Inside a drain camera's head, a weighted can rolls freely to keep the picture upright, and its front bearing must be held on its seat. Take the front face of that bearing's outer ring as datum. The ring is 26 mm across outside and 20.3 mm inside, and stands 0.5 mm proud of a step where the housing's bore widens to 34 mm. A plastic bush, pressed back by an O-ring with about 150 N, begins 34 mm ahead, and this part carries that force to the ring. The can turns within: up to 19.9 mm across at the bearing, and 31 mm from 1.5 mm ahead of the datum onward. The space is dry, and 200 heads are built a year.

Only a thin tube fits between a 31 mm can and a 34 mm bore. It is turned from aluminium, in one set-up so that its ends are parallel, and left bare because the space is dry.

The outside is 33.9 mm and the bore 32 mm. That leaves 0.5 mm round the can and a wall of 0.95 mm, on which 150 N makes only 1.5 MPa.

At the back a lip 1 mm thick reaches in to 24 mm. It bears on the rim of the outer ring, well clear of the turning inner ring, and ends 0.5 mm short of the can's wide part. Bent by the same force over 3.5 mm, the lip sees about 31 MPa at its root. The length of 34 mm fills the space to the bush, and a small chamfer at the back helps it into the bore.

The part in build123d (millimetres):

```python
"""Bearing sleeve. Its back lies on the outer ring's front face, the datum, at z = 23; +Z points ahead, to the bush."""

from build123d import *

RACE_W = 5
REAR_RACE_OD = 24
FRONT_RACE_AT = 18
RACES_END = FRONT_RACE_AT + RACE_W
HEAD_BORE = 34
HEAD_ROOM = 32
BUSH_AT = 57
RACE_SLEEVE_SKIN = [(HEAD_BORE - 0.7, RACES_END), (HEAD_BORE - 0.1, RACES_END + 0.3), (HEAD_BORE - 0.1, BUSH_AT)]
RACE_SLEEVE_BORE = [(REAR_RACE_OD, RACES_END), (REAR_RACE_OD, RACES_END + 1), (HEAD_ROOM, RACES_END + 1), (HEAD_ROOM, BUSH_AT)]


def half_section(skin, bore=None, grooves=(), recesses=()):
    """Half of a turned piece's section, on the XZ plane: grooves are cut in the skin, recesses in the bore."""
    bore = bore or [(0, skin[0][1]), (0, skin[-1][1])]
    outside = max(d for d, _ in skin) + 2
    with BuildSketch(Plane.XZ) as section:
        with BuildLine():
            Polyline(*[(d / 2, z) for d, z in [*skin, *bore[::-1]]], close=True)
        make_face()
        for inner, outer, start, end in [*[(d, outside, a, b) for d, a, b in grooves], *[(0, d, a, b) for d, a, b in recesses]]:
            with Locations((inner / 2, start)):
                Rectangle((outer - inner) / 2, end - start, align=(Align.MIN, Align.MIN), mode=Mode.SUBTRACT)
    return section.sketch


skin = RACE_SLEEVE_SKIN
bore = RACE_SLEEVE_BORE
grooves = ()
recesses = ()

with BuildPart() as piece:
    revolve(half_section(skin, bore, grooves, recesses), Axis.Z)

result = piece.part
```
